Cover a freezer's control board on the door front, in line with covers above and below that are 340 mm wide and arched to 54 mm at a 500 mm radius. This one has 170 mm of length. From its centre, a 50 × 19 mm display sits at (-40, -14) and stands 38.6 mm off the door. Four 7.5 mm keys at (40, -4), (40, -24), (56, -14) and (70, -14) reach 45.1 mm. A clear lens of 60 × 27 × 0.8 mm goes over the display, and a printed film of 161 × 91 × 0.5 mm, centred at (0, 15), goes over both. A rubber seal of 52 × 38 × 0.5 mm, centred at (55, -14), goes behind the cover's face and grips the keys. A steel bracket inside, 333 mm across, takes a side screw at each end, 20 mm below centre and 11 mm off the door. Leads cross both ends. It is wiped with ethanol; 3,000 a year.

An arched shell with a flat, sunken panel suits injection moulding, and 3,000 a year carries a tool. I choose ABS with 3 mm walls and 1° of draft. The length is 169.2 mm, which leaves a 0.8 mm seam to its neighbours.

Key height sets the panel. Its floor is 43 mm off the door, so the keys stand 1.6 mm above the film. The underside, at 40 mm, clears the display by 1.4 mm. The recess is 164 × 94 mm, which gives the film room beside the rounded inside corners.

The display shows through a 54 × 21 mm window. A pocket 0.8 mm deep round it takes the lens flush, so the film lies flat and seals its margin. Key holes are 9.5 mm at the back, 1 mm clear all round; the rubber seal, glued behind them, keeps ethanol off the board.

Notches 20 mm wide in both ends pass the leads. The 4.5 mm screw holes are in the side walls, so none shows from the front; they are drilled after moulding, which saves side slides in the tool.

CAD program (FreeCAD, mm):

```python
"""Control bezel."""

import math

import FreeCAD as App
import Part
from FreeCAD import Vector

DRAFT = 1.5
CONSOLE_W, TIERS = 340, (208, 170, 178)
CROWN = 54
CROWN_R = 500
SHELL_T = 3
SEAM = 0.8
ROOT_R, SHUT_OFF = SHELL_T / 2, 5  # inside corners; lean of the faces where cavity and core meet
PAD_W, PAD_H, PAD_Y, PAD_FLOOR = 164, 94, 15, 43
DISPLAY, KEYS = (-40, -14), ((40, -4), (40, -24), (56, -14), (70, -14))
LENS = (60, 27, 0.8)
KEY_D = 7.5
CRADLE_Y = (-20, 30)
SIDE_SCREW_Z = 11
RIGHT = Vector(1, 0, 0)
UP = Vector(0, 0, 1)


def peg(d, z0, z1, centre=(0, 0), draft=DRAFT):
    """A drafted round, d across at z0, narrowing toward z1."""
    height = z1 - z0
    top_r = d / 2 - height * math.tan(math.radians(draft))
    return Part.makeCone(d / 2, top_r, height, Vector(centre[0], centre[1], z0))


def rounded_rectangle(w, h, r, z, centre):
    x, y = w / 2 - r, h / 2 - r
    corners = [
        Part.makeCircle(r, Vector(centre[0] + sx * x, centre[1] + sy * y, z), UP, start, start + 90)
        for sx, sy, start in ((1, 1, 0), (-1, 1, 90), (-1, -1, 180), (1, -1, 270))
    ]
    edges = []
    for corner, following in zip(corners, corners[1:] + corners[:1]):
        edges.append(corner)
        edges.append(Part.makeLine(corner.valueAt(corner.LastParameter), following.valueAt(following.FirstParameter)))
    return Part.Wire(edges)


def pad(w, h, r, z0, z1, centre=(0, 0), draft=DRAFT):
    """A rounded rectangle, w by h at z0, narrowing toward z1."""
    lean = (z1 - z0) * math.tan(math.radians(draft))
    root = rounded_rectangle(w, h, r, z0, centre)
    tip = rounded_rectangle(w - 2 * lean, h - 2 * lean, r - lean, z1, centre)
    return Part.makeLoft([root, tip], True, True)


def edges_at(shape, z):
    """The edges that lie at height z."""
    return [e for e in shape.Edges if all(abs(v.Z - z) < 1e-4 for v in e.Vertexes)]


def crown(inset=0):
    cylinder = Part.makeCylinder(CROWN_R - inset, 2 * TIERS[0])
    cylinder.Placement = App.Placement(Vector(0, TIERS[0], CROWN - CROWN_R), App.Rotation(RIGHT, 90))
    return cylinder


def ceiling(room):
    return max((f for f in room.Faces if isinstance(f.Surface, Part.Cylinder)), key=lambda f: f.Area)


def crowned(w, h, r, z0, recess, inset=0):
    """A body under the console's crown; with an inset, the room inside it, which keeps clear of the recess and has round corners."""
    body = pad(w - 2 * inset, h - 2 * inset, max(r - inset, 2.5), z0, CROWN + 1, draft=1)
    body = body.common(crown(inset))
    rw, rh, rr, floor, y = recess
    body = body.cut(pad(rw + 2 * inset, rh + 2 * inset, rr + inset, floor - inset, CROWN + 1, (0, y), -1))
    body = body.makeFillet(ROOT_R, edges_at(body, floor - inset))
    if inset:
        body = body.makeFillet(inset / 2, ceiling(body).OuterWire.Edges)
        top = ceiling(body)
        outer = top.OuterWire
        inner_edges = [e for wire in top.Wires if not wire.isSame(outer) for e in wire.Edges]
        body = body.makeFillet(inset / 3, inner_edges)  # more would sink the face round the recess
    return body


def tier(height, recess):
    body = crowned(CONSOLE_W, height - SEAM, 3, 0, recess)
    return body.cut(crowned(CONSOLE_W, height - SEAM, 3, 0, recess, inset=SHELL_T))


def wire_notch(y):
    notch = pad(20, 20, 4, 0, 16, (0, y), draft=SHUT_OFF)
    return notch.makeFillet(ROOT_R, edges_at(notch, 16))


as_moulded = False

p = tier(TIERS[1], (PAD_W, PAD_H, 3, PAD_FLOOR, PAD_Y))
p = p.cut(pad(54, 21, 1, PAD_FLOOR - SHELL_T, PAD_FLOOR, DISPLAY, 3))
p = p.cut(pad(LENS[0] + 0.6, LENS[1] + 0.6, 2, PAD_FLOOR - LENS[2], PAD_FLOOR, DISPLAY, -3))
for key in KEYS:
    p = p.cut(peg(KEY_D + 2, PAD_FLOOR - SHELL_T, PAD_FLOOR, key, 3))
for s in (-1, 1):
    p = p.cut(wire_notch(s * TIERS[1] / 2))
if not as_moulded:
    reach = 7
    for s in (-1, 1):
        start = Vector(s * (CONSOLE_W / 2 - 0.15) - reach, CRADLE_Y[0], SIDE_SCREW_Z)
        p = p.cut(Part.makeCylinder(4.5 / 2, 2 * reach, start, RIGHT))

result = p
Part.show(result)
```
